Design the upper cover of a micro servo. It mounts the servo, bears its output and stops it. Datum: centre of the servo's underside, x toward the lead, z up.

- Middle case: meets you at z 13.8, outline 22.1 × 11.4; its spigot, 20.64 × 9.94 × 0.6, stands only at both ends, clear of the screws.
- Brackets: top face z 13.8. Grommets 28 apart need ø4.2 seats and 3.2 slots from the outer ends.
- Acetal output gear, x 5.35: tip radius 4.83 to z 20.9; thrust face ø5.8 at z 21.95; journal ø4.85 up to z 23.5. Its lug, radius 4.8, 36° wide, top z 21.95, must stop 100° each side of +x at 0.132 N m.
- Gear pin ø1, x −0.65, top z 22.4. Its gears: radius 4.83 to z 17.4, small pinion to z 20.95.
- Motor pinion, x −6.25: tip radius 1.16 up to z 15.4.
- Four 1.2 thread-forming screws on 19.5 × 8.8, tips at z 16.7.
- A 5.1 × 8.9 label needs a protected place.

Room: 13 wide. Dusty use; 100,000 yearly.

PA6, injection moulded, lets one piece be cover, mount and bearing, since it runs well against a plastic journal and takes thread-forming screws.

- Bearing: a collar bored 4.93 mm gives 0.08 mm of play and rises to z 23.6.
- Stops: two blocks hang from the ceiling down to z 21.1, clear of the wheel. Their faces lie at 118°, which is 100° plus half the lug. Contact is 1.75 × 0.85 = 1.5 mm² at a radius of 3.9 mm, so 34 N gives 23 MPa; moist nylon yields at about 45.
- Pin: a pad reaches down to z 21.1 and sockets its top.
- Ears: 1.9 mm thick and 32 mm over all, with a sloping rib along each edge to stiffen them.
- Walls: 0.6 to 0.7 mm round the gears, so the tower follows the output wheel and narrows to a nose.
- Screws: they enter 2.9 mm into 0.95 mm pilots, 3.5 mm deep.
- Label: a sloping frame with a 0.3 mm recess guards its edges.

CAD program (build123d, mm):

```python
"""Top case."""

from math import radians, sqrt, tan
from build123d import *

LENGTH, WIDTH, HEIGHT = 22.1, 11.4, 23.6
CORNER_R = 0.7
EDGE_R = 0.2
SMALL_R = 0.12
HIGH_SEAM = 13.8
DRAFT = 0.6
WALL, INSIDE_R = 0.7, 0.3
LEAD_IN, FINE_LEAD_IN = 0.2, 0.1  # chamfers at the mouths of the output bearing and of the gear pin's socket
EAR_SPAN, EAR_TOP, EAR_R = 32, 15.7, 0.5
MOUNT_PITCH, MOUNT_D, MOUNT_SLOT = 28, 4.2, 3.2  # seats for micro servo grommets
RIB_W, RIB_TOE, RIB_TOP = 1.0, 0.7, 18.3
SHOULDER, SLOPE_X = 18.9, -6
OUTPUT_X, CENTRES = 5.35, 6.0
PIN_X = OUTPUT_X - CENTRES
TOWER_R, TOWER_TOP = 5.65, 22.7
TOWER_WALL, TOWER_CEILING, INNER_NOSE_X = 0.6, 22.1, -2.85
NECK_R, NECK_ANGLE = 12, 128
NOSE_X, NOSE_R, NOSE_FOOT = -3.25, 5, (-4.55, 20)
RING_D, RING_TOP, COLLAR_D, PIN_BOSS_D = 9.2, 23.2, 7.1, 2.35  # the boss stands as high as the ring
FRAME_X0, FRAME_X1, FRAME_W = -10.85, -3.35, 10.5
FRAME_FOOT, FRAME_TOP, FRAME_DRAFT = 18, 20.1, 6
FRAME_LUG_X, FRAME_LUG_Z, FRAME_LUG_W = -11, 18.7, 3.1
LABEL_X, LABEL_Z, LABEL_TILT = -7.75, 19.5, 11
LABEL_L = 5.1
LABEL_W = 8.9
LABEL_R = 0.2
LABEL_SINK = 0.3
LABEL_PLAY = 0.3
CORING_X, CORING_W, HAUNCH_X = -8.15, 8.8, -9.05  # under the label
DECK = 13.6
GEAR_GAP = 0.2
END_PLAY = 0.15
WHEEL_1_T, WHEEL_2_T, WHEEL_3_T, OUTPUT_T = 0.8, 0.8, 1.6, 3.3
GEAR_1_Z = DECK + GEAR_GAP
GEAR_2_Z = GEAR_1_Z + WHEEL_1_T + GEAR_GAP
GEAR_3_Z = GEAR_2_Z + WHEEL_2_T + GEAR_GAP
OUTPUT_Z = GEAR_3_Z + WHEEL_3_T + GEAR_GAP
GEAR_TOP = OUTPUT_Z + OUTPUT_T
SOCKET_Z = GEAR_TOP + GEAR_GAP
PIN_D = 1.0
PIN_L = 10
PIN_Z = 12.4
PIN_PAD_D = 2.2
JOURNAL_D = 4.85
JOURNAL_PLAY = 0.08
THRUST_D = 5.8
TRAVEL, OVERTRAVEL = 90, 10  # to each side: the commanded travel, and from there to the stop; the track of the servo's potentiometer ends at 105
LUG_ANGLE = 36
STOP_ANGLE = 22
SCREW_INSET = 1.3
CLEAR_D, PILOT_D, PILOT_DEPTH, BOSS_R = 1.35, 0.95, 3.5, 1.3
ON_BASE = (Align.CENTER, Align.CENTER, Align.MIN)
FROM_BELOW = (180, 0, 0)
SCREW_GRID = (LENGTH - 2 * SCREW_INSET, WIDTH - 2 * SCREW_INSET, 2, 2)
FRAME_PLANE = Plane(Location((LABEL_X, 0, LABEL_Z), (0, -LABEL_TILT, 0)))


def level(z):
    return Plane.XY.offset(z)


def polar(radius, angle):
    return Vector(radius, 0).rotate(Axis.Z, angle)


def drafted(outline, z0, z1, angle=DRAFT):
    """A prism that has the outline at z0 and narrows toward z1."""
    way = Vector(0, 0, z1 - z0).normalized()
    with BuildPart(mode=Mode.PRIVATE) as prism:
        extrude(Pos(Z=z0) * outline, abs(z1 - z0), dir=way)
        draft(prism.faces() - prism.faces().filter_by(Plane.XY), Plane((0, 0, z0), z_dir=way), angle)
    return prism.part


def rounded_outline(x0, x1, width, radius):
    with BuildSketch(mode=Mode.PRIVATE) as outline:
        with Locations(((x0 + x1) / 2, 0)):
            RectangleRounded(x1 - x0, width, radius)
    return outline.sketch


def sector(inner, outer, start, end):
    with BuildSketch(mode=Mode.PRIVATE) as outline:
        with BuildLine():
            for radius in (inner, outer):
                CenterArc((0, 0), radius, start, end - start)
            for angle in (start, end):
                Line(polar(inner, angle), polar(outer, angle))
        make_face()
    return outline.sketch


def corner_patches(radius):
    """Four patches that reach from the case's corners to an arc round each screw."""
    size = 2 * (SCREW_INSET + radius)
    with BuildSketch(mode=Mode.PRIVATE) as patches:
        with GridLocations(LENGTH, WIDTH, 2, 2):
            RectangleRounded(size, size, radius)
    return patches.sketch


def mouth_outline(inset=0.0):
    """The opening of the case at its seam, between its four screw bosses."""
    bosses = corner_patches(BOSS_R + inset)
    with BuildSketch(mode=Mode.PRIVATE) as outline:
        Rectangle(LENGTH - 2 * (WALL + inset), WIDTH - 2 * (WALL + inset))
        add(bosses, mode=Mode.SUBTRACT)
        corners = [v for v in outline.vertices() if max(abs(v.X) - LENGTH / 2, abs(v.Y) - WIDTH / 2) > -WALL - inset - 0.01]
        fillet(corners, INSIDE_R)
    return outline.sketch


def tower_outline(inset, nose_x):
    """The teardrop: a circle round the output, and two hollow arcs that run to the nose."""
    axis = Vector(OUTPUT_X, 0)
    centre, blend = axis + polar(TOWER_R + NECK_R, NECK_ANGLE), axis + polar(TOWER_R - inset, NECK_ANGLE)
    nose_y = centre.Y - sqrt((NECK_R + inset) ** 2 - (nose_x - centre.X) ** 2)
    with BuildSketch(mode=Mode.PRIVATE) as outline:
        with BuildLine():
            CenterArc(axis, TOWER_R - inset, -NECK_ANGLE, 2 * NECK_ANGLE)
            for side in (-1, 1):
                RadiusArc((blend.X, side * blend.Y), (nose_x, side * nose_y), side * (NECK_R + inset))
            Line((nose_x, -nose_y), (nose_x, nose_y))
        make_face()
    return outline.sketch


def upper_edges(part, above):
    """The edges along the top of a drafted body's walls."""
    walls = part.faces().filter_by(lambda face: 0 < face.normal_at().Z < 0.2)
    return [edge for edge in walls.edges() if min(corner.Z for corner in edge.vertices()) > above]


def label_frame():
    with BuildPart() as frame:
        add(drafted(rounded_outline(FRAME_X0, FRAME_X1, FRAME_W, CORNER_R), FRAME_FOOT, FRAME_TOP, FRAME_DRAFT))
        split(bisect_by=FRAME_PLANE, keep=Keep.BOTTOM)
        fillet(upper_edges(frame.part, RIB_TOP), SMALL_R)
        # In the middle of its low end a sloping lug runs out to the case's end wall
        with BuildSketch(Plane.XZ):
            Polygon((FRAME_LUG_X, FRAME_FOOT), (FRAME_X0 + EDGE_R, FRAME_FOOT), (FRAME_X0 + EDGE_R, SHOULDER), (FRAME_LUG_X, FRAME_LUG_Z), align=None)
        extrude(amount=FRAME_LUG_W / 2, both=True)
        with BuildSketch(FRAME_PLANE.offset(-LABEL_SINK)):
            RectangleRounded(LABEL_L + LABEL_PLAY, LABEL_W + LABEL_PLAY, LABEL_R)
        extrude(amount=2 * LABEL_SINK, taper=-LABEL_TILT - 3 * DRAFT, mode=Mode.SUBTRACT)
    return frame.part


def gear_tower():
    """The teardrop with its swept nose, the two rings round the output and the boss over the gear pin."""
    with BuildPart() as tower:
        add(drafted(tower_outline(0, NOSE_FOOT[0] - SMALL_R), HIGH_SEAM, TOWER_TOP))
        with BuildSketch(Plane.XZ):
            with BuildLine():
                RadiusArc((NOSE_X, RING_TOP), NOSE_FOOT, NOSE_R)
                Polyline(NOSE_FOOT, (LABEL_X, NOSE_FOOT[1]), (LABEL_X, RING_TOP), (NOSE_X, RING_TOP))
            make_face()
        extrude(amount=WIDTH, both=True, mode=Mode.SUBTRACT)
        fillet(tower.edges().filter_by(lambda edge: edge.center().Z > FRAME_TOP), SMALL_R)
        split(bisect_by=level(RIB_TOP), keep=Keep.TOP)
        for x, diameter, top in ((OUTPUT_X, RING_D, RING_TOP), (OUTPUT_X, COLLAR_D, HEIGHT), (PIN_X, PIN_BOSS_D, RING_TOP)):
            with Locations((x, 0, TOWER_CEILING)):
                Cylinder(diameter / 2, top - TOWER_CEILING, align=ON_BASE)
        fillet([face.outer_wire().edge() for face in tower.faces().filter_by(Plane.XY) if face.center().Z > TOWER_TOP], SMALL_R)
    return tower.part


def gear_room():
    """The hollow of the top case."""
    end = LENGTH / 2
    with BuildPart() as coring:
        add(drafted(rounded_outline(CORING_X, FRAME_X1 - WALL, CORING_W, CORNER_R), EAR_TOP, FRAME_TOP))
        split(bisect_by=FRAME_PLANE.offset(-LABEL_SINK - WALL), keep=Keep.BOTTOM)
        fillet(coring.faces().sort_by(Axis.Z)[-1].edges(), INSIDE_R)

    with BuildPart() as room:
        add(drafted(mouth_outline(), HIGH_SEAM, SHOULDER))
        with BuildSketch(Plane.XZ):
            Polygon((-end, HIGH_SEAM), (end, HIGH_SEAM), (end, SHOULDER - WALL), (SLOPE_X, SHOULDER - WALL),
                    (HAUNCH_X, RIB_TOP - WALL), (-end, EAR_TOP), align=None)
        extrude(amount=WIDTH, both=True, mode=Mode.INTERSECT)
        add(drafted(tower_outline(TOWER_WALL, INNER_NOSE_X), HIGH_SEAM, TOWER_CEILING))
        fillet(room.edges().group_by(Axis.Z)[-1], EDGE_R)
        add(coring.part)
        # The side walls are eased beside the wheels on the pin
        with Locations((PIN_X, 0, HIGH_SEAM)):
            radius, rise = WIDTH / 2 - TOWER_WALL, OUTPUT_Z + GEAR_GAP - HIGH_SEAM
            Cone(radius, radius - rise * tan(radians(DRAFT)), rise, align=ON_BASE)
        # Two stops for the output's lug, and the pad that holds the gear pin
        face = TRAVEL + OVERTRAVEL + LUG_ANGLE / 2
        for start in (face, -face - STOP_ANGLE):
            stop = sector(THRUST_D / 2 + END_PLAY, TOWER_R, start, start + STOP_ANGLE)
            extrude(Pos(OUTPUT_X, 0, SOCKET_Z) * stop, TOWER_TOP - SOCKET_Z, dir=(0, 0, 1), mode=Mode.SUBTRACT)
        with Locations((PIN_X, 0, SOCKET_Z)):
            Cylinder(PIN_PAD_D / 2, TOWER_TOP - SOCKET_Z, align=ON_BASE, mode=Mode.SUBTRACT)
    return room.part


end, tip, bearing_r = LENGTH / 2, EAR_SPAN / 2, (JOURNAL_D + JOURNAL_PLAY) / 2
with BuildPart() as case:
    # Roof, with the ribs' slope at both ends
    add(drafted(rounded_outline(-tip, tip, WIDTH, EAR_R), HIGH_SEAM, FRAME_TOP))
    with BuildSketch(Plane.XZ):
        Polygon((-EAR_SPAN, HIGH_SEAM), (EAR_SPAN, HIGH_SEAM), (EAR_SPAN, EAR_TOP), (tip - RIB_TOE, EAR_TOP), (end + EDGE_R, RIB_TOP),
                (end - EDGE_R, SHOULDER), (SLOPE_X, SHOULDER), (-end, RIB_TOP), (RIB_TOE - tip, EAR_TOP), (-EAR_SPAN, EAR_TOP), align=None)
    extrude(amount=WIDTH, both=True, mode=Mode.INTERSECT)
    fillet(upper_edges(case.part, EAR_TOP - EDGE_R), EDGE_R)
    # Ears between the ribs, with their slotted holes
    with BuildSketch(level(EAR_TOP)):
        with GridLocations(EAR_SPAN, 0, 2, 1):
            Rectangle(EAR_SPAN - LENGTH, WIDTH - 2 * RIB_W)
    extrude(amount=FRAME_TOP - EAR_TOP, taper=-DRAFT, mode=Mode.SUBTRACT)
    with BuildSketch(level(HIGH_SEAM)) as slots:
        with GridLocations(MOUNT_PITCH, 0, 2, 1):
            Circle(MOUNT_D / 2)
        with GridLocations(EAR_SPAN, 0, 2, 1):
            Rectangle(EAR_SPAN - MOUNT_PITCH, MOUNT_SLOT)
        fillet(slots.vertices().filter_by(lambda corner: MOUNT_PITCH / 2 < abs(corner.X) < tip and abs(corner.Y) > RIB_W), EDGE_R)
    extrude(amount=EAR_TOP - HIGH_SEAM, mode=Mode.SUBTRACT)
    rims = case.edges(Select.LAST).filter_by(lambda edge: edge.center().Z > EAR_TOP - EDGE_R and abs(edge.center().Y) <= MOUNT_D / 2)
    fillet(rims.filter_by(lambda edge: abs(edge.center().X) < tip - EDGE_R), SMALL_R)
    add(label_frame())
    add(gear_tower())
    # Gear room, output bearing, pin socket and screw pilots
    add(gear_room(), mode=Mode.SUBTRACT)
    with Locations(Location((OUTPUT_X, 0, TOWER_CEILING), FROM_BELOW)):
        CounterSinkHole(bearing_r, bearing_r + LEAD_IN, HEIGHT - TOWER_CEILING, 90)
    with Locations(Location((PIN_X, 0, SOCKET_Z), FROM_BELOW)):
        CounterSinkHole(PIN_D / 2, PIN_D / 2 + FINE_LEAD_IN, PIN_Z + PIN_L + END_PLAY - SOCKET_Z, 90)
    with Locations(Location((0, 0, HIGH_SEAM), FROM_BELOW)), GridLocations(*SCREW_GRID):
        CounterSinkHole(PILOT_D / 2, CLEAR_D / 2, PILOT_DEPTH, 90)

result = case.part
```
